Each of the four delivery valves in a rebar bender's hydraulic pump needs a part that backs the valve's spring, limits the ball's lift to 0.4 to 0.5 mm and lets 11 cm³/s of oil through into the cylinder. Measured into the cylinder's floor, an M6 thread 7.5 mm deep leads to a 5 mm room, where the shut 4 mm ball has its near side at 12.4 mm; its spring, 3.8 mm outside and 3.0 mm inside, touches the ball at 13.1 mm and must then be 3.6 mm long, to push with about 1.1 N. The valve lies 21.8 mm from the cylinder's axis, and the ram at rest leaves 2.5 mm above the floor there, outside a boss 35 mm across; oil at up to 380 bar surrounds the part on all sides, and 12,000 are needed a year.

With the same pressure all round, the part carries only the spring and the knocks of the ball. Free-cutting 11SMnPb30 is strong enough for that, and it suits a small turned screw with several drillings.

The head rests on the cylinder's floor and so fixes every depth behind it. The nose ends at 9.5 mm, which leaves the spring its 3.6 mm. A 2.6 mm pin goes on through the spring to 12 mm, and stops the ball after 0.44 mm.

Oil passes round the 3.6 mm nose, enters a 1.6 mm cross hole from both sides and leaves through a 2 mm bore and the key socket. In the bore it flows at 11,300 / 3.14 = 3,600 mm/s, or 3.6 m/s on average.

The head is 2 mm high, so 0.5 mm stays free under the ram. At 8 mm across, its inner edge lies 17.8 mm from the axis, clear of the ram's boss. A 2.5 mm hexagon socket drives it from inside the cylinder.

CAD program (CadQuery, mm):

```python
"""Valve retainer. Hollow M6 screw that backs the delivery valve's spring and stops the ball's lift; the oil passes through it."""

import math
import cadquery as cq

RETAINER_D = 6
RETAINER_L = 6.5
RETAINER_HEAD = (8, 2)
RETAINER_NOSE, RETAINER_PIN, RETAINER_WAY, RETAINER_CROSS_D = (3.6, -9.5), (2.6, -12), (2, -7.9), 1.6  # diameter and z: the spring's seat, the ball's stop, the oil way
THREAD_RELIEF = 1.6
RETAINER_PROFILE = [(RETAINER_PIN[0] / 2, RETAINER_PIN[1]), (RETAINER_PIN[0] / 2, RETAINER_NOSE[1]), (RETAINER_NOSE[0] / 2, RETAINER_NOSE[1]), (RETAINER_NOSE[0] / 2, -RETAINER_L),
                    (RETAINER_D / 2 - 0.6, -RETAINER_L), (RETAINER_D / 2, 0.6 - RETAINER_L), (RETAINER_D / 2, 0), (RETAINER_HEAD[0] / 2, 0),
                    (RETAINER_HEAD[0] / 2, RETAINER_HEAD[1] - 0.4), (RETAINER_HEAD[0] / 2 - 0.4, RETAINER_HEAD[1])]
RETAINER_SOCKET = (2.5, 3)


def turn_z(profile):
    """Revolves a half section (r, z) about z."""
    return cq.Workplane("XZ").polyline(profile).close().revolve(360, (0, 0, 0), (0, 1, 0))


def to_axis(profile):
    """The half section between a turned profile and the axis."""
    return [(0, profile[0][1]), *profile, (0, profile[-1][1])]


def drill(z, d, depth):
    """A hole that ends in a 118 degree point."""
    return turn_z([(0, z), (d / 2, z), (d / 2, z - depth), (0, z - depth - 0.3 * d)])


def key_socket(z, key, depth):
    """A broached hexagon under the face at z, in its pilot hole."""
    hexagon = cq.Workplane("XY", origin=(0, 0, z - depth)).polygon(6, 2 * key / math.sqrt(3)).extrude(depth)
    return drill(z, key + 0.1, depth + 0.5).union(hexagon)


def relief(d, start):
    """The groove at the end of a thread of that diameter."""
    return cq.Workplane("XY", origin=(0, 0, start)).circle(d / 2 + 1).circle(d / 2 - 0.7).extrude(THREAD_RELIEF)


way_d, way_z = RETAINER_WAY
cross_bore = cq.Workplane("XZ", origin=(0, 0, way_z)).circle(RETAINER_CROSS_D / 2).extrude(RETAINER_D / 2, both=True)

result = (
    turn_z(to_axis(RETAINER_PROFILE))
    .cut(relief(RETAINER_D, -THREAD_RELIEF))
    .cut(key_socket(RETAINER_HEAD[1], *RETAINER_SOCKET))
    .cut(drill(0, way_d, -way_z))
    .cut(cross_bore)
)
```
